The trunk of a 1.4 m robot needs one load-bearing piece. Zero is the middle of the waist drive's output face; x is sideways, y back, z up.

- Waist output: 24 mm pilot, six M5 threads on a 50 mm circle, and a 3 mm dowel on that circle at x 25.
- Shoulder drives: axes along x at y 25, z 226; mounting faces at x = ±132. Neck drive: upright at y 25, mounting face at z 301. Each is 62 mm across and 60 long, with a 44 mm spigot, four M4 threads on a 54 mm circle and, on that circle, two 3 mm dowels, front and back, which pass the torque.
- Battery: 116 wide, 150 high, 86 deep, 3 kg. It slides in from behind until its front is at y 42, centred at z 107. There it meets a floating socket, 30 by 12 mm, at x 24, z 160. An M5 thumb screw at x 0, z 197 locks it to a post that ends at y 120.
- Electronics deck: M3 screws at x = ±64, z = 34 and 130, on the plane y = -10.
- Safety line: M5 eyes at x = ±76, y 25, z 291; either may carry 56 kg.

The waist sees 190 N m of bending, each shoulder 50 N m of torque. Covers, a fan and a brake resistor also hang on this piece. 400 a year.

Three drives, a battery and a deck all need seats that agree with each other, so I want one casting and not a bolted frame. Investment casting in A356 gives thin walls and many bosses at 400 a year.

The body is a tray, open to the front, with 4 mm sides and a 3 mm back wall. The floor is 9 mm thick where the waist bolts on. Two 4 mm ribs run from there to the back wall and the battery's bay, because that is where the 190 N m enters.

Each drive gets a 7 mm mounting wall and half a barrel behind it. The barrels are open to the front, so a drive can be brought in sideways and then slid into its seat. The bay is 117 by 151 mm, 0.5 mm of play on each side, and guides the pack over 52 mm. Bosses for the deck, the eyes and the covers are cast on and tapped.

The model, in CadQuery:

```python
"""Torso frame."""

import math
import cadquery as cq

SHOULDER = cq.Vector(140, 25, 226)
NECK = cq.Vector(0, 25, 309)
CAST_WALL = 3
COVER_WALL = 2.5
STOCK = 0.8  # on cast pads that are faced
FAR = 450  # reaches through any piece
PITCH = {3: 0.5, 4: 0.7, 5: 0.8}  # ISO 261 coarse
CLEAR = {4: 4.5, 5: 5.5}  # ISO 273 medium
SINK = {4: 7.6}  # counterbores
DRILL_POINT = 140


class Drive:
    """Diameters of one size of drive. Its output face is z = 0 and it reaches back to -length."""

    def __init__(self, d, length, screw, flange, pilot, output_circle, spigot, mount_circle, dowel):
        self.d = d
        self.length = length
        self.screw = screw  # output and mounting screws
        self.flange = flange
        self.pilot = pilot
        self.output_circle = output_circle
        self.spigot = spigot
        self.mount_circle = mount_circle
        self.dowel = dowel  # two pass the torque from the housing to its link: diameter, length


LARGE = Drive(86, 62, 5, 60, 24, 50, 64, 76, (5, 12))
SMALL = Drive(62, 60, 4, 40, 18, 32, 44, 54, (3, 8))
NOSE = 8
REAM_CLOSE = 0.03
REAM_SLIP = 0.05
DOWEL = 3
BACK_FACE_W = 3  # of the disc cutter that faces a housing's seat from behind
JOINT_GAP = 1  # between links that turn on each other
MOUNT_FLOOR = 2.7  # metal under the heads of the mounting screws
HUB_FACE = 104  # a link on a large drive is faced this wide, to clear the mounting screws
DRIVE_PLAY = 0.4  # round a housing in its link
YOKE_FLOOR = 9  # the frame's floor, where the waist bolts on
X, Y, Z = cq.Vector(1, 0, 0), cq.Vector(0, 1, 0), cq.Vector(0, 0, 1)
SHOULDER_PITCH_CASE = cq.Plane(SHOULDER, -Y, X)
NECK_CASE = cq.Plane(NECK, -Y, Z)
SIDE, FRONT = "YZ", "XZ"  # sketches in (y, z) with +x out, and in (x, z) with -y out
FAN_BORE = 47
FAN_Z = 233
FAN_SCREWS = ((-20, -20), (20, -20), (-20, 20), (20, 20))
FAN_BOSS_H = 8
EYE_SPOTS, EYE_Z, EYE_BOSS = ((-76, SHOULDER.y), (76, SHOULDER.y)), 291, 11  # lifting eyes
COLLAR_TOP = 308
COLLAR_SCREWS, COLLAR_SEAT = ((-42, NECK.y), (42, NECK.y)), COLLAR_TOP - COVER_WALL  # under the neck
COLLAR_LUG_CHAMFER = 0.7
FRAME = ((44, 0), (68, 26), (72, 140), (104, 186), (104, 262))
FRAME_Y, FRAME_WALL, CRADLE_R = (-10, 62), 4, 37.5
FRAME_RIB, FRAME_RIB_X = ((-11, 8), (-11, 15), (10, 30), (61, 30), (61, 8)), (27, 31)  # two, from the waist's hub to the back wall and the battery's bay
BATTERY, BATTERY_AT, BAY_DEPTH = (116, 150, 86), cq.Vector(0, 42, 107), 52
BATTERY_LOCK, LOCK_POST = cq.Vector(0, 120, 197), 14
BATTERY_SOCKET, BATTERY_SOCKET_AT = (30, 12, 11), (24, 160)  # its nose in the bay; off centre, so that the pack goes in one way only
SOCKET_SCREWS = ((-21, 0), (21, 0))
SOCKET_FLOAT = 0.8
SOCKET_BOSS_H = 8.5
BAY_PLAY = 0.5
SOCKET_SCREW = (5, 6, 4, 8)  # shoulder and its length, thread and its length
FRAME_WINDOWS = (((54, 90), (-15, 95)), ((24, 14), (-40, 212)), ((24, 14), (40, 212)))  # before the pack, and for the wires to the back: size, place
TRUNK_CLIP_AT = cq.Vector(18, 23, 112)
COVER_POSTS = {"chest": ((84, -36, 160),), "back": ((88, 88, 168), (60, 92, 256)), "loin": ((68, 80, 56),)}  # mirrored in x
DECK_SCREWS = ((-64, 34), (64, 34), (-64, 130), (64, 130))
RESISTOR_SCREWS = ((-15, 0), (15, 0))
RESISTOR_AT = (46, 238)
RESISTOR_PAD = (38, 34, 6)  # the wall is this much thicker there, and carries a thermostat on its other side
BIMETAL_THERMOSTAT_PITCH = 24  # between the screws
THERMOSTAT_SCREWS = tuple((0, k * BIMETAL_THERMOSTAT_PITCH / 2) for k in (-1, 1))

TORSO_SEATS = (SHOULDER_PITCH_CASE, cq.Plane((-SHOULDER.x, SHOULDER.y, SHOULDER.z), -Y, -X), NECK_CASE)
DECK_PLANE = cq.Plane((0, FRAME_Y[0], 0), X, -Y)
RESISTOR_PLANE = cq.Plane((RESISTOR_AT[0], FRAME_Y[1] - CAST_WALL, RESISTOR_AT[1]), X, -Y)
THERMOSTAT_PLANE = cq.Plane((RESISTOR_AT[0], FRAME_Y[1] + RESISTOR_PAD[2], RESISTOR_AT[1]), X, Y)
FAN_PLANE = cq.Plane((0, FRAME_Y[1], FAN_Z), X, Y)
SOCKET_PLANE = cq.Plane((BATTERY_SOCKET_AT[0], BATTERY_AT.y - SOCKET_BOSS_H, BATTERY_SOCKET_AT[1]), X, Y)
TRUNK_CLIP_PLANE = cq.Plane(TRUNK_CLIP_AT, X, -Y)


def whole(half):
    """A half outline and its mirror image."""
    return (*half, *((-u, v) for u, v in reversed(half)))


def polar(d, angles):
    return [(d / 2 * math.cos(math.radians(a)), d / 2 * math.sin(math.radians(a))) for a in angles]


def placed(tool, plane, spots):
    """A copy of the solid at each spot of the plane."""
    return cq.Workplane(plane).pushPoints(spots).eachpoint(lambda at: tool.moved(at), True)


def rounds(plane, start, end, d, spots=((0, 0),)):
    """Round bosses, pins or pockets on the plane, with their seams turned off its axes."""
    pin = cq.Workplane(origin=(0, 0, start)).circle(d / 2).extrude(end - start).rotate((0, 0, 0), (0, 0, 1), 17)
    return placed(pin.val(), plane, spots)


def drill(plane, start, end, d, spots=((0, 0),)):
    """Drilled holes, with the drill's point beyond their end."""
    tip = end + math.copysign(d / 2 / math.tan(math.radians(DRILL_POINT / 2)), end - start)
    outline = [(0, start), (d / 2, start), (d / 2, end), (0, tip)]
    hole = cq.Workplane("XZ").polyline(outline).close().revolve(360, (0, 0), (0, 1))
    return placed(hole.val(), plane, spots)


def tap(plane, start, end, d, spots=((0, 0),)):
    """Threaded holes at their outside diameter, and the drilling that they need."""
    bottom = end + math.copysign(2 * PITCH[d], end - start)
    return rounds(plane, start, end, d, spots).add(drill(plane, start, bottom, d - PITCH[d], spots))


def ream(plane, start, end, d, spots=((0, 0),)):
    """Dowel holes, and the drilling that they need."""
    bottom = end + math.copysign(0.8, end - start)
    return rounds(plane, start, end, d, spots).add(drill(plane, start, bottom, round(d - 0.2, 1), spots))


def grown(corners, by):
    """A polygon with its sides moved outward, anticlockwise."""
    points = [cq.Vector(*c) for c in corners]
    if sum(a.cross(b).z for a, b in zip(points, points[1:] + points[:1])) < 0:
        points.reverse()
    normals = [(b - a).normalized().cross(Z) for a, b in zip(points, points[1:] + points[:1])]
    return [p + (m + n) * (by / (1 + m.dot(n))) for p, m, n in zip(points, normals[-1:] + normals, normals)]


def prism(plane, start, end, corners, radius=0, grow=0):
    """A polygon with round corners, extruded between two levels of the plane."""
    points = grown(corners, grow)
    sketch = cq.Sketch().polygon([*points, points[0]])
    if radius:
        sketch = sketch.vertices().fillet(radius).reset()
    return cq.Workplane(plane).workplane(offset=start).placeSketch(sketch).extrude(end - start)


def oblong(width, height, at=(0, 0)):
    return tuple((at[0] + u * width / 2, at[1] + v * height / 2) for u, v in ((-1, -1), (1, -1), (1, 1), (-1, 1)))


def slab(plane, start, end):
    return cq.Workplane(plane).workplane(offset=start).rect(2 * FAR, 2 * FAR).extrude(end - start)


def post_spots(x, z):
    return (-x, z), (x, z)


def collar_lug(x, y):
    lug = prism("XY", COLLAR_SEAT, COLLAR_SEAT - 6, oblong(10, 7, (x - math.copysign(1.8, x), y)), 1.5)
    return lug.faces(">Z").edges().chamfer(COLLAR_LUG_CHAMFER)


def frame_casting():
    front, back = FRAME_Y
    bay = oblong(BATTERY[0] + 2 * BAY_PLAY, BATTERY[1] + 2 * BAY_PLAY, (0, BATTERY_AT.z))
    hollow = prism(FRONT, 1 - front, CAST_WALL - back, whole(FRAME), 6, -FRAME_WALL).intersect(slab("XY", YOKE_FLOOR, FAR))
    frame = (
        prism(FRONT, -front, -back, whole(FRAME), 10)
        .cut(hollow)
        .union(rounds("XY", -STOCK, YOKE_FLOOR, LARGE.flange + 7))
        .union(prism("XY", -STOCK, YOKE_FLOOR, oblong(LARGE.flange + 7.4, back, (0, back / 2))))
    )
    for hand in (1, -1):
        frame = frame.union(prism(SIDE, hand * FRAME_RIB_X[0], hand * FRAME_RIB_X[1], FRAME_RIB))
    frame = (
        frame
        .union(prism(THERMOSTAT_PLANE, 0, -RESISTOR_PAD[2] - 1, oblong(*RESISTOR_PAD[:2]), 6))
        .union(rounds(FAN_PLANE, -1, -FAN_BOSS_H, 8.6, FAN_SCREWS))
        .union(rounds(SOCKET_PLANE, 0, SOCKET_BOSS_H - 1, 9, SOCKET_SCREWS))
        .union(rounds(TRUNK_CLIP_PLANE, 0, TRUNK_CLIP_AT.y + 1 - BATTERY_AT.y, 8))
        .union(prism(FRONT, CAST_WALL - BATTERY_AT.y, -BATTERY_AT.y - BAY_DEPTH, bay, 8, CAST_WALL))
    )
    for seat in TORSO_SEATS:  # a wall and half a barrel for each drive
        neck = seat is NECK_CASE
        barrel = rounds(seat, -NOSE, -50 if neck else -39, 2 * CRADLE_R - (2 if neck else 0))
        frame = (
            frame
            .union(rounds(seat, -JOINT_GAP, -NOSE - STOCK, 2 * CRADLE_R))
            .union(barrel.intersect(slab(FRONT, -SHOULDER.y, -FAR)))
        )
    frame = (
        frame
        .union(rounds(FRONT, -front, 1 - back, 9, DECK_SCREWS))
        .union(rounds("XY", FRAME[-1][1] - 1, EYE_Z, EYE_BOSS, EYE_SPOTS))
    )
    for x, z in DECK_SCREWS[2:]:  # webs from the upper bosses to the wall
        frame = frame.union(prism(FRONT, -front, 1 - back, oblong(6, 9, (x + math.copysign(3, x), z))))
    for spot in COLLAR_SCREWS:
        frame = frame.union(collar_lug(*spot))
    frame = frame.union(rounds(FRONT, 1 - back, -BATTERY_LOCK.y, LOCK_POST, [(0, BATTERY_LOCK.z)]))
    for posts in COVER_POSTS.values():
        for x, y, z in posts:
            frame = frame.union(rounds(FRONT, 1 - back, -y, 9, post_spots(x, z)))

    frame = frame.cut(prism(FRONT, -BATTERY_AT.y, -FAR, bay, 5))
    for seat in TORSO_SEATS:
        room = SMALL.d + 2 * DRIVE_PLAY
        frame = (
            frame
            .cut(rounds(seat, -NOSE - STOCK, -SMALL.length - 14, room))
            .cut(prism(seat, -NOSE - STOCK, -SMALL.length - 14, oblong(60, room + 0.4, (30, 0))))  # the drive's way in
        )
    frame = frame.cut(prism(FRONT, 0, -FAR, oblong(*BATTERY_SOCKET[:2], BATTERY_SOCKET_AT), 1, SOCKET_FLOAT + 0.2))
    for sizes, at in FRAME_WINDOWS:
        frame = frame.cut(prism(FRONT, -20, -FAR, oblong(*sizes, at), 6))
    return frame.cut(rounds(FAN_PLANE, 1, -CAST_WALL - 1, FAN_BORE))


def cut_hub(piece, size, floor):
    """What a drive's output needs in the link that it turns: a face, the pilot's bore, the screw holes and a dowel hole."""
    through = floor + 0.5
    return (
        piece
        .cut(rounds("XY", -STOCK - 0.2, 0, HUB_FACE))
        .cut(rounds("XY", 0, through, size.pilot))
        .cut(drill("XY", 0, through, CLEAR[size.screw], polar(size.output_circle, range(30, 360, 60))))
        .cut(ream("XY", 0, through, DOWEL + REAM_SLIP, polar(size.output_circle, [0])))
    )


def cut_case(piece, size, seat):
    """What a drive's housing needs in the wall that holds it: the spigot's bore, a faced seat, counterbored screw holes and dowel holes."""
    floor = MOUNT_FLOOR - NOSE
    spots = polar(size.mount_circle, range(45, 360, 90))
    dowels = polar(size.mount_circle, (0, 180))
    return (
        piece
        .cut(rounds(seat, -JOINT_GAP, -NOSE - STOCK - 0.5, size.spigot))
        .cut(rounds(seat, -NOSE, -NOSE - BACK_FACE_W, size.d + 2 * DRIVE_PLAY))
        .cut(rounds(seat, -JOINT_GAP, floor, SINK[size.screw], spots))
        .cut(drill(seat, floor, -NOSE - 0.2, CLEAR[size.screw], spots))
        .cut(ream(seat, -JOINT_GAP, -NOSE - 0.5, size.dowel[0] + REAM_CLOSE, dowels))
    )


piece = cut_hub(frame_casting(), LARGE, YOKE_FLOOR)
for seat in TORSO_SEATS:
    piece = cut_case(piece, SMALL, seat)
piece = piece.cut(tap(DECK_PLANE, 0, -8, 3, DECK_SCREWS))
for posts in COVER_POSTS.values():
    for x, y, z in posts:
        piece = piece.cut(tap(FRONT, -y, -y + math.copysign(8, y), 3, post_spots(x, z)))

result = (
    piece
    .cut(tap("XY", COLLAR_SEAT, COLLAR_SEAT - 7.2, 3, COLLAR_SCREWS))
    .cut(tap(RESISTOR_PLANE, 0, -CAST_WALL - RESISTOR_PAD[2] - 1.5, 4, RESISTOR_SCREWS))
    .cut(tap(THERMOSTAT_PLANE, 0, -6.2, 3, THERMOSTAT_SCREWS))
    .cut(tap(FAN_PLANE, 0, -FAN_BOSS_H - 1.5, 4, FAN_SCREWS))
    .cut(tap(SOCKET_PLANE, 0, SOCKET_BOSS_H + 1.5, SOCKET_SCREW[2], SOCKET_SCREWS))
    .cut(tap(TRUNK_CLIP_PLANE, 0, -8, 3))
    .cut(tap(FRONT, -BATTERY_LOCK.y, 11 - BATTERY_LOCK.y, 5, [(0, BATTERY_LOCK.z)]))
    .cut(tap("XY", EYE_Z, EYE_Z - 10, 5, EYE_SPOTS))
)
```
